- Keeps dust out of the condenser of a chiller that runs day and night. It is washed every month together with the steel frame to which it is bonded.
- The frame is a flat sheet, 359 mm long and 356 mm high, with two windows of 131 x 300 mm side by side. A flange closes its left end. The mat lies on the upstream side, so the air presses it against the sheet.
- Frame and mat slide in from the left between a deck and a shelf 357.4 mm above it. Nothing else holds them in place.
- Room in front of the sheet: 8.5 mm through the entry slot, 8.9 mm to the louvres, 8.1 mm to the tips of three screws that point at the mat 16 mm above the deck.
- Air: an estimated 0.25 m³/s, from a fan that can raise 200 Pa.
- Yearly need: 2,000.

A flat piece of foam at 2,000 a year needs only a steel-rule die. The foam lets air through and can be washed on its frame.

- **Height, 358.4 mm.** This is 1 mm more than the space between deck and shelf. The foam rubs lightly on both, so the filter stays where it is pushed, and little air slips over or under it. A mat cut to the space or below it would leave the frame loose.
- **Length, 354 mm.** It covers both windows with at least 29 mm to spare at each end, and stops short of the bend at the frame's flange.
- **Thickness, 7 mm.** That leaves 1.5 mm in the entry slot, 1.9 mm to the louvres and 1.1 mm to the three screw tips. A mat of 8 mm would clear the tips by only 0.1 mm. Foam sheet varies by more than that, so a thick one would drag over them and could tear on its way out.
- **Air speed.** Through the windows it is 0.25 / (2 x 0.131 x 0.300) = 3.2 m/s. The pressure this costs has to be measured.

The corners have a 3 mm radius.

CAD program (OpenSCAD, mm):

```openscad
// Air filter.

$fn = 96;

T = 1.21;  // 18 gauge
BASE_T = 3.42;  // 10 gauge
CASTOR_H = 70;
DECK = CASTOR_H + BASE_T;
SHELF = 432;
TRAY_Z = SHELF - T;
FILTER_X = 177;
FILTER_T = 7;  // 1.1 clear of the screw tips in front of it

module pad(width, length, height, r) {
    linear_extrude(height)
        offset(r = r)
            square([width - 2 * r, length - 2 * r], center = true);
}

// 1 taller than its slot, so that it stays where it is pushed
pad(2 * FILTER_X, TRAY_Z + 1 - DECK, FILTER_T, 3);
```
